Design the holder for a drone's slide-in battery, 70 g, which sees 200 g in a crash (137 N). Datum: craft centre, z up, nose −y, mm.

It hangs from a flat belly at z −9.5 on four 2 mm screws at x ±26.9, y ±10.3. Nothing may pass y −41 forward. The battery enters from the tail: 34.4 wide, z −31.3 to −9.8, y −29 to 31.5, front corners cut 3.5, a 20 wide nose to y −32. These are its sizes near the top; its walls taper 1° inward on the way down. Beneath it run rails 14 wide from y 4.5, and a lever whose barb drops from z −35.7 to −37, rear face at y 25.5; this must catch.

The power plug, 12 wide, reaches down to z −16.5 across y −33.3, with 19 wide ears 1.8 thick under the belly. Two flanges, 15 wide, leave 1.4 between them for a wall centred on y −33.8. A sensor is taped below at y −12; its cover screws on at (0, −1.5) and (4.6, −28), bosses to z −37.9. Its 5 by 3.3 plug drops through near the nose. 50,000 yearly.

A box open at the top and the tail can be moulded in one pull. The core runs out through the open rear and reaches through a slot in the floor to the latch bar. The walls are 1.1 mm black ABS.

The inside is 35.2 mm wide at the top, about 0.4 mm clear of the battery on each side. Slanted front shoulders and a mouth flared by 0.6 mm lead it in.

The 137 N goes to four ears, 6.6 mm wide and 2 mm thick. Alone they would bend at the wall, so each stands between two gussets 10 mm deep. Under the floor two cheeks carry a bar 5.5 mm long and 2.4 mm thick, 0.3 mm behind the barb, with a bevelled rear edge for it to ride up. I estimate that it holds about 190 N. Its strength goes with the square of its length: a bar of 4.5 mm would hold only 130 N, 7 N short of the 137 N. A bulkhead at the nose backs the power plug, and a 14 by 4 mm hole passes the sensor's plug.

The part in FreeCAD (millimetres):

```python
"""Battery bay."""

import math
import FreeCAD as App
import Part
from FreeCAD import Vector

DRAFT = 1
SCREW_PILOT = 1.6
SCREW_CLEAR = 2.2
WALL = 1.1
NOSE_W, NOSE_Y = 23, -41
BOSS_R = 2.1
COVER_AT = 28.8
COVER_ANGLES = [21, 159, 201, 339]
FLOOR_Z = -9.5
BAY_W, BAY_Y, BAY_Z, BULKHEAD_Y, SHOULDER, MOUTH = 37.4, 26.4, -32.4, -33.3, 4, 0.6  # slanted shoulders and a flared mouth lead the battery in
EAR_W, EAR_T, GUSSET_H = 6.6, 2, 10
PACK_WALL = 1.1
PACK_LOW, PACK_TOP = BAY_Z + WALL, FLOOR_Z - 0.3
LATCH_FOOT = 4.5
LATCH_T = 2.2
LATCH_GAP = 2.2
LATCH_Z = PACK_LOW - LATCH_GAP - LATCH_T
CATCH_Y = 25.5
CATCH_PLAY = 0.3
BAR_L = 5.5  # along the battery's pull, which bends the bar in a crash
BAR_T = 2.4
BAR_Z = LATCH_Z - 0.25
KEEL_W = 14.8
PLUG_W, PLUG_H = 12, 5
PLUG_Z = PACK_TOP - PACK_WALL - PLUG_H / 2 - 0.6
PLUG_EAR_W = 19
PLUG_EAR_T = 1.8
SENSOR_Z = -39
SENSOR_SCREWS = [(0, -1.5), (4.6, -28)]
SENSOR_COVER_REAR = 3
CREASE = 0.005  # radius of a practically sharp inner corner, which the draft widens into a cone


def polar(radius, angle):
    return radius * math.cos(math.radians(angle)), radius * math.sin(math.radians(angle))


def ring(outline, z, inset):
    """The corners of an inset outline at height z: start, middle, end, centre and turn of each."""
    corners = []
    for i, (x, y, radius) in enumerate(outline):
        x0, y0, _ = outline[i - 1]
        x1, y1, _ = outline[(i + 1) % len(outline)]
        a = Vector(y0 - y, x - x0, 0).normalize()  # inward normals of the two sides
        b = Vector(y - y1, x1 - x, 0).normalize()
        turn = math.atan2(a.x * b.y - a.y * b.x, a.dot(b))
        side = math.copysign(1, turn)
        r = side * (radius - side * inset) if radius else 0
        centre = Vector(x, y, z) + (a + b) * ((inset + r) / (1 + a.dot(b)))
        corners.append((centre - a * r, centre - (a + b).normalize() * r, centre - b * r, centre, turn))
    return corners


def prism(outline, start, end, draft=DRAFT):
    """An outline drawn from height start to end, narrowing on the way."""
    low = ring(outline, start, 0)
    high = ring(outline, end, abs(end - start) * math.tan(math.radians(draft)))
    if end < start:
        low, high = high, low
    faces = []
    for i, (p, q) in enumerate(zip(low, high)):
        p0, q0 = low[i - 1], high[i - 1]
        faces.append(Part.Face(Part.makePolygon([p0[2], p[0], q[0], q0[2], p0[2]])))
        if outline[i][2]:
            axis = Vector(0, 0, math.copysign(1, p[4]))
            faces.append(Part.makeLine(p[0], q[0]).revolve(p[3], axis, math.degrees(abs(p[4]))))
    for corners in (low, high):
        edges = []
        for i, c in enumerate(corners):
            edges.append(Part.makeLine(corners[i - 1][2], c[0]))
            if outline[i][2]:
                edges.append(Part.Arc(c[0], c[1], c[2]).toShape())
        faces.append(Part.Face(Part.Wire(edges)))
    skin = Part.makeCompound(faces)
    skin.sewShape()
    return Part.makeSolid(skin.Shells[0])


def posts(places, radius, start, end, draft=DRAFT):
    """Round bosses or core pins, narrowing from start to end."""
    height = abs(end - start)
    tip = radius - height * math.tan(math.radians(draft))
    low, high = (radius, tip) if end > start else (tip, radius)
    return [Part.makeCone(low, high, height, Vector(x, y, min(start, end))) for x, y in places]


def slab(width, front, rear, corner=0, x=0):
    half = width / 2
    return [(x - half, front, corner), (x + half, front, corner), (x + half, rear, corner), (x - half, rear, corner)]


def side_cut(points, half):
    """A side view of (y, z) points, drawn half its width to each side."""
    outline = [Vector(-half, y, z) for y, z in points]
    return Part.Face(Part.makePolygon(outline + outline[:1])).extrude(Vector(2 * half, 0, 0))


def front_cut(points, front, rear):
    """A front view of (x, z) points, drawn from front to rear."""
    outline = [Vector(x, front, z) for x, z in points]
    return Part.Face(Part.makePolygon(outline + outline[:1])).extrude(Vector(0, rear - front, 0))


COVER_SCREWS = [polar(COVER_AT, a) for a in COVER_ANGLES]


def bay_plan(inset, front):
    """Its front corners are cut at 45 degrees beside the nose. It runs past the open rear end, where it is cut off."""
    half, cut = BAY_W / 2 - inset, SHOULDER - inset * (2 - math.sqrt(2))
    nose, shelf, rear = NOSE_W / 2 - inset, -BAY_Y - SHOULDER + inset, BAY_Y + 8
    corner = 1.8 - inset
    return [
        (-nose, front, corner),
        (nose, front, corner),
        (nose, shelf, CREASE),
        (half - cut, shelf, corner),
        (half, shelf + cut, corner),
        (half, rear, corner),
        (-half, rear, corner),
        (-half, shelf + cut, corner),
        (cut - half, shelf, corner),
        (-nose, shelf, CREASE),
    ]


def bay_ears():
    """Four ears on the belly's screws, each between two gussets."""
    ears = []
    for x, y in COVER_SCREWS:
        side = math.copysign(1, x)
        root, end = side * (BAY_W / 2 - 0.6), x + side * 2.6
        ear = prism(slab(abs(end - root) + 1, y - EAR_W / 2, y + EAR_W / 2, 1, (end + root - side) / 2), FLOOR_Z, FLOOR_Z - EAR_T - GUSSET_H, 0.6)
        ear = ear.cut(prism(slab(30, y - EAR_W / 2 + WALL + 0.1, y + EAR_W / 2 - WALL - 0.1, x=x), FLOOR_Z - EAR_T - GUSSET_H, FLOOR_Z - EAR_T, 0.6))
        ear = ear.cut(front_cut([(root, FLOOR_Z - EAR_T - GUSSET_H), (end, FLOOR_Z - EAR_T - 0.5), (end + side, FLOOR_Z - EAR_T - 0.5), (end + side, BAY_Z), (root, BAY_Z)], -BAY_W, BAY_W))
        ears.append(ear.cut(posts([(x, y)], SCREW_CLEAR / 2 + 0.03, FLOOR_Z, FLOOR_Z - EAR_T)))
    return ears


def keel_slot():
    """The way of the battery's rails and lever through the bay's floor, down to the bar."""
    return prism(slab(KEEL_W, LATCH_FOOT - 0.6, BAY_Y + 9, 0.6), BAY_Z + WALL, BAR_Z, 2)


def catch_bar():
    """Two cheeks under the floor carry the bar that the latch's barb catches behind."""
    start, front, low = SENSOR_COVER_REAR + 0.4, CATCH_Y + CATCH_PLAY, BAR_Z - BAR_T
    catch = prism(slab(KEEL_W + 2.8, start, front + BAR_L), BAY_Z, low)
    catch = catch.cut(side_cut([(start, BAY_Z - 0.5), (front - 4, low), (start, low)], BAY_W))
    catch = catch.cut(side_cut([(BAY_Y - 0.4, BAY_Z), (front + BAR_L, BAR_Z + 0.8), (front + BAR_L, BAY_Z)], BAY_W))
    catch = catch.cut(prism(slab(KEEL_W - 0.2, start - 1, front), low, BAY_Z))
    # the barb rides up this edge
    return catch.cut(side_cut([(front + BAR_L - 1.2, BAR_Z), (front + BAR_L, BAR_Z - 0.7), (front + BAR_L, BAR_Z)], KEEL_W / 2 - 0.2))


def bay_mouth():
    """The side walls flare at the open end."""
    inner = BAY_W / 2 - WALL
    flare = [(-inner + 0.2, BAY_Y - 2.6, 0), (inner - 0.2, BAY_Y - 2.6, 0), (inner + MOUTH + 0.3, BAY_Y + 1, 0), (-inner - MOUTH - 0.3, BAY_Y + 1, 0)]
    return prism(flare, FLOOR_Z, BAY_Z + WALL)


floor, inner = BAY_Z + WALL, BAY_W / 2 - WALL
bay = prism(bay_plan(0, NOSE_Y), FLOOR_Z, BAY_Z)
bay = bay.makeFillet(1, [e for e in bay.Edges if e.CenterOfMass.z < BAY_Z + 0.01])
bay = Part.makeSolid(bay.Shells[0])  # turns the skin outward
bay = bay.fuse(bay_ears()).removeSplitter()
bay = bay.cut(prism(bay_plan(WALL, BULKHEAD_Y), FLOOR_Z, floor))
bay = bay.cut(prism(slab(NOSE_W - 2 * WALL, NOSE_Y + WALL, BULKHEAD_Y - 1, 0.6), FLOOR_Z, floor))
# the open rear end, with a ramp on the floor
bay = bay.cut(side_cut([(BAY_Y, FLOOR_Z), (BAY_Y - 0.4, BAY_Z), (BAY_Y + 9, BAY_Z), (BAY_Y + 9, FLOOR_Z)], BAY_W))
bay = bay.cut(side_cut([(BAY_Y - 2.4, floor), (BAY_Y, floor - MOUTH), (BAY_Y, floor)], inner - 0.45))
bay = bay.cut(bay_mouth())
bay = bay.cut(prism(slab(PLUG_W + 0.5, BULKHEAD_Y - 3, BULKHEAD_Y + 2), FLOOR_Z, PLUG_Z - PLUG_H / 2))  # the plug's seat
# room for its ears, and a lead-in
half, top = PLUG_EAR_W / 2 + 0.3, FLOOR_Z - PLUG_EAR_T - 0.1
bay = bay.cut(front_cut([(-half - 0.1, FLOOR_Z), (-half, top), (-PLUG_W / 2 - 1.2, top), (-PLUG_W / 2, top - 1.2), (PLUG_W / 2, top - 1.2), (PLUG_W / 2 + 1.2, top), (half, top), (half + 0.1, FLOOR_Z)], BULKHEAD_Y - 2, BULKHEAD_Y + 1))
# the sensor's plug drops through here
bay = bay.cut(prism(slab(14, NOSE_Y + 2.6, NOSE_Y + 6.6, 1), BAY_Z, floor, 0))
bay = bay.fuse(catch_bar()).removeSplitter()
bay = bay.cut(keel_slot())
bay = bay.fuse(posts(SENSOR_SCREWS, BOSS_R, BAY_Z, SENSOR_Z + WALL)).removeSplitter()
bay = bay.cut(posts(SENSOR_SCREWS, SCREW_PILOT / 2, SENSOR_Z + WALL, BAY_Z + 0.2, 0.5))

result = bay.removeSplitter()
Part.show(result)
```
